In a floor robot this piece separates a suction channel below from the spiral fan case above, and leads air from the dust bin into the channel and from there into the fan. From the fan's axis and the piece's underside, the bin's port, 60 x 10 mm, lies 15 mm left and 53 mm ahead, with its seal's seat 3.3 mm up; a 4 mm foam seal on the channel's wall has 2.7 mm of height left; the impeller's inlet nose, 26 mm inside and 28.4 mm outside, ends 0.2 mm up and turns at 13,800 rpm; the case stands 1.6 mm up, is screwed down at 46 mm left, at 29 mm right and 31 mm ahead, and at 41 mm right and 4 mm behind, and blows out to the right rear through a vent whose seal opens 8.5 mm up. The pressure is 1,300 Pa, the air is filtered, and 100,000 are made a year.

Any gap between the two levels lets air run in a circle, so this piece is mostly seals. It is a 1.6 mm plate of ABS, moulded and gated on its edge, that covers the channel with a 4 mm margin for the foam and closes the case from below.

The spinning nose can't touch anything. It runs in a cup sunk into the plate, with 0.4 mm of room at the side and 0.5 mm below. Air that wants to return to the inlet must turn through that narrow gap. The cup's hole has the nose's bore of 26 mm at the top and flares to about 27 mm below, where the air enters.

A collar raises the bin's port to 3.3 mm and gives its seal a rim 2.5 mm wide. A spigot 1.2 mm high enters the case and centres it. Where the air leaves, an upright sill closes the outlet up to 8.5 mm, so the air meets the vent's opening and not the foam below it.

CAD program (FreeCAD, mm):

```python
"""Fan base. The origin is the robot's centre at floor level; x points right, y ahead and z up.
The brief's datum, the fan's axis and the plate's underside, is at x = 15, y = -100, z = 27; the cup hangs 1.6 below it."""

import math
import FreeCAD as App
import Part
from FreeCAD import Vector

THIN = 1.6
DRAFT, RIB_DRAFT = 1, 0.6
CLEAR = 2.9
PORT_X = 30
PORT_HALF = 5
OUTLET_Y = -47
PORT_Z = 30.3
FAN_X = 15
FAN_Y = -100
FAN_BASE_Z = 27
FAN_EXIT_R = 155.7
FAN_SCREWS = [(-31, -100), (44, -69), (56, -104)]
EYE_R = 13
NOSE_Z = 27.2
NOSE_T = 1.2
SILL_Z = 35.5


def polar(r, angle):
    return r * math.cos(math.radians(angle)), r * math.sin(math.radians(angle))


def slope(angle):
    return math.tan(math.radians(angle))


def oblong(x0, x1, y0, y1, r=0):
    return [(x0, y0, r), (x1, y0, r), (x1, y1, r), (x0, y1, r)]


def belt(*circles):
    """The corners of a band laid anticlockwise round circles (x, y, radius)."""
    normals = [math.degrees(math.atan2(b[1] - a[1], b[0] - a[0]) - math.acos((a[2] - b[2]) / math.dist(a[:2], b[:2])))
               for a, b in zip(circles, circles[1:] + circles[:1])]
    corners = []
    for k, (x, y, r) in enumerate(circles):
        wrap = (normals[k] - normals[k - 1]) % 360
        parts = 1 + (wrap > 170)
        for part in range(parts):
            dx, dy = polar(r / math.cos(math.radians(wrap / parts / 2)), normals[k - 1] + wrap * (part + 0.5) / parts)
            corners.append((x + dx, y + dy, r))
    return corners


def headings(corners):
    """For each corner: its point, its radius, the way in, the way out and the turn between them."""
    points = [Vector(c[0], c[1], 0) for c in corners]
    for k, point in enumerate(points):
        come, go = (point - points[k - 1]).normalize(), (points[(k + 1) % len(points)] - point).normalize()
        yield point, corners[k][2] if len(corners[k]) > 2 else 0, come, go, math.atan2(come.cross(go).z, come.dot(go))


def grown(corners, grow):
    """Corners (x, y) or (x, y, radius), offset outward."""
    hand, out = math.copysign(1, sum(turn for *_, turn in headings(corners))), []
    for point, r, come, go, turn in headings(corners):
        moved = point + Vector(come.y + go.y, -come.x - go.x, 0) * (hand * grow / (1 + come.dot(go)))
        out.append((moved.x, moved.y, r and max(r + grow * math.copysign(1, turn * hand), 0.3)))
    return out


def outline(corners, z=0, grow=0):
    """A face at height z through rounded corners."""
    bends = []
    for point, r, come, go, turn in headings(grown(corners, grow)):
        corner = point + Vector(0, 0, z)
        reach = r * math.tan(abs(turn) / 2)
        bends.append((corner - come * reach, corner + (go - come).normalize() * (r / math.cos(turn / 2) - r), corner + go * reach))
    edges = []
    for (start, middle, end), following in zip(bends, bends[1:] + bends[:1]):
        if (end - start).Length > 1e-6:
            edges.append(Part.Arc(start, middle, end).toShape())
        if (following[0] - end).Length > 1e-6:
            edges.append(Part.LineSegment(end, following[0]).toShape())
    return Part.Face(Part.Wire(edges))


def slab(corners, z0, z1, grow=0):
    """An outline extruded from z0 to z1."""
    return outline(corners, z0, grow).extrude(Vector(0, 0, z1 - z0))


def drafted(corners, z0, z1, grow=0, draft=DRAFT):
    """An outline that has its size at z0 and widens toward z1 by the draft."""
    ends = [outline(corners, z0, grow), outline(corners, z1, grow + abs(z1 - z0) * slope(draft))]
    return Part.makeLoft([end.OuterWire for end in ends], True, True)


def posts(spots, d, z0, z1, draft=RIB_DRAFT):
    """Round posts or cored holes that have the diameter d at z0 and widen toward z1 by the draft."""
    high = abs(z1 - z0)
    way = Vector(0, 0, math.copysign(1, z1 - z0))
    return [Part.makeCone(d / 2, d / 2 + high * slope(draft), high, Vector(x, y, z0), way) for x, y in spots]


def holes(spots, d, z0, z1):
    """Straight holes: clearance holes, pin holes and seats."""
    return [Part.makeCylinder(d / 2, z1 - z0, Vector(x, y, z0)) for x, y in spots]


def turned(corners, start=0, arc=360):
    """A section of (radius, z) corners revolved about z."""
    section = Part.Face(Part.makePolygon([Vector(r, 0, z) for r, z in corners + corners[:1]]))
    section.rotate(Vector(0, 0, 0), Vector(0, 0, 1), start)
    return section.revolve(Vector(0, 0, 0), Vector(0, 0, 1), arc)


EYE = [(FAN_X, FAN_Y)]
PORT = oblong(-PORT_X, PORT_X, OUTLET_Y - PORT_HALF, OUTLET_Y + PORT_HALF, 4)
CHANNEL = [(-36, -35, 4), (-36, -62, 10), (-4, -118, 14), (36, -118, 14), (36, -35, 4)]  # from the bin's outlet to the fan's eye
VOLUTE = [(33, -128, 2.8), (50, -110, 20), (50, -63, 34), (-26, -63, 38), (-26, -142, 40), (45, -142, 60), (69, -137, 3), (110, -160), (165, -65)]


def ear(screw, toward, r):
    """The outline of a lug that reaches from a wall to a screw."""
    inner = Vector(*screw, 0) + (Vector(*toward, 0) - Vector(*screw, 0)).normalize() * 5
    return belt((*screw, r), (inner.x, inner.y, r + 0.3))


FAN_FLOOR, FAN_WALL = FAN_BASE_Z + THIN, 1.8


def fan_ears():
    return [ear(screw, (FAN_X, FAN_Y), 3.2) for screw in FAN_SCREWS]


base = slab(VOLUTE, FAN_FLOOR, FAN_FLOOR + 1.2, -0.2)  # a spigot centres the volute
base = base.cut(slab(VOLUTE, FAN_FLOOR, FAN_FLOOR + 1.2, -1.3))
base = base.fuse(slab(VOLUTE, FAN_BASE_Z, FAN_FLOOR, FAN_WALL)).removeSplitter()
base = base.fuse(slab(CHANNEL, FAN_BASE_Z, FAN_FLOOR, 4)).removeSplitter()
for lug in fan_ears():
    base = base.fuse(slab(lug, FAN_BASE_Z, FAN_FLOOR)).removeSplitter()
base = base.common(Part.makeCylinder(FAN_EXIT_R, PORT_Z - FAN_BASE_Z, Vector(0, 0, FAN_BASE_Z)))

base = base.fuse(slab(PORT, FAN_FLOOR, PORT_Z, 2.5)).removeSplitter()
base = base.cut(drafted(PORT, PORT_Z, FAN_BASE_Z))

# the shroud's nose runs in this cup, as a labyrinth
base = base.fuse(posts(EYE, 2 * (EYE_R + NOSE_T + 1.8), NOSE_Z - 1.8, FAN_BASE_Z)).removeSplitter()
base = base.cut(holes(EYE, 2 * (EYE_R + NOSE_T + 0.4), NOSE_Z - 0.5, FAN_FLOOR))
base = base.cut(posts(EYE, 2 * EYE_R, NOSE_Z - 0.5, NOSE_Z - 1.8, 25))

sill = turned([(FAN_EXIT_R - 1.8, FAN_FLOOR), (FAN_EXIT_R, FAN_FLOOR), (FAN_EXIT_R - 0.1, SILL_Z), (FAN_EXIT_R - 1.5, SILL_Z)], -62, 34)
sill = sill.common(drafted(VOLUTE, FAN_FLOOR, SILL_Z, -0.2, -RIB_DRAFT))
base = base.fuse(sill).removeSplitter()  # closes the outlet under the vent
base = base.cut(holes(FAN_SCREWS, CLEAR, FAN_BASE_Z, FAN_FLOOR))

result = base.removeSplitter()
Part.show(result)
```
